A toy helicopter's tail rotor has no drive; a child spins it with a finger. It needs an axle that also keeps it on.

Measured from the face of the plastic boss on the fin:
- Hole in the boss: 1.98 mm across, with a flat floor 4.5 mm deep. The axle is pushed in to the floor and must stay for good.
- Rotor hub: polypropylene, 3 mm long, 6.5 mm across, with a 2.2 mm bore.
- The hub needs 0.4 to 0.6 mm of play along the axle, without any setting by the assembler.
- Beyond the hub, 2 mm of length may be used.
- A hand may press on the hub with 10 N from the side.
- No sharp edges; indoor air and damp fingers. 150,000 a year.

Axle and stop can be one piece: a headed steel pin, formed from wire by cold heading without waste. Nickel plating keeps it bright under damp fingers.

The shank is 2 mm across. Knurled at its inner end, it is a press fit in the boss, and it leaves the hub 0.2 mm to run freely. Its length under the head is 4.5 mm for the hole, 3 mm for the hub and 0.5 mm for play, so 8 mm. Because the pin stops on the hole's floor, the play comes out right however hard it is pushed.

A smooth shank would have only 0.02 mm of interference, which the tolerances of wire and moulding can use up, and then the pin comes out. So a straight knurl of twelve ridges is rolled on, 2.10 to 2.15 mm across, from 0.5 to 4 mm from the tip. That is 0.12 to 0.17 mm more than the hole: enough to bite in the boss, yet small enough to pass through the hub's 2.2 mm bore.

The head is 3.8 mm across and overlaps the hub's bore by 0.8 mm all round. It is 1 mm thick, with a 0.3 mm chamfer for fingers; the tip has the same chamfer to find the hole.

With 10 N at the hub's outer end, 3.5 mm from the boss at most, the pin sees 35 N mm over 0.785 mm³, or 45 MPa. Plain soft steel is enough.

The part in OpenSCAD (millimetres):

```openscad
// Tail pin, z from its tip on the hole's floor toward its head; the boss's face lies at z = 4.5, and the knurl ends below it.
// The table of shafts serves the whole toy: the sizes and notes for wheels, gears, cam and nuts belong to its other rows.

$fn = 96;

THIN_D = 2;  // steel shaft
length = 8;
head = 3.8;
END_CHAMFER = 0.3;
PIN_HEAD = 1;

KNURL_D = 2.12;  // 2.10 to 2.15 across the ridges, to bite in the boss and still pass the hub's bore
KNURL_RIDGES = 12;
KNURL_ENDS = [0.5, 4];

module shaft() {
    r = THIN_D / 2;
    rotate_extrude()
        polygon([
            [0, 0],
            [r - END_CHAMFER, 0],
            [r, END_CHAMFER],
            [r, length],
            [head / 2, length],
            [head / 2, length + PIN_HEAD - END_CHAMFER],
            [head / 2 - END_CHAMFER, length + PIN_HEAD],
            [0, length + PIN_HEAD]
        ]);
}

// Straight ridges on the shank; the shallow grooves rolled beside them are not drawn.
module knurl() {
    foot = THIN_D / 2 - 0.1;
    translate([0, 0, KNURL_ENDS[0]])
        linear_extrude(KNURL_ENDS[1] - KNURL_ENDS[0])
            for (k = [0 : KNURL_RIDGES - 1])
                rotate(360 * k / KNURL_RIDGES)
                    polygon([[foot, -0.15], [KNURL_D / 2, 0], [foot, 0.15]]);
}

union() {
    shaft();
    knurl();
}
```
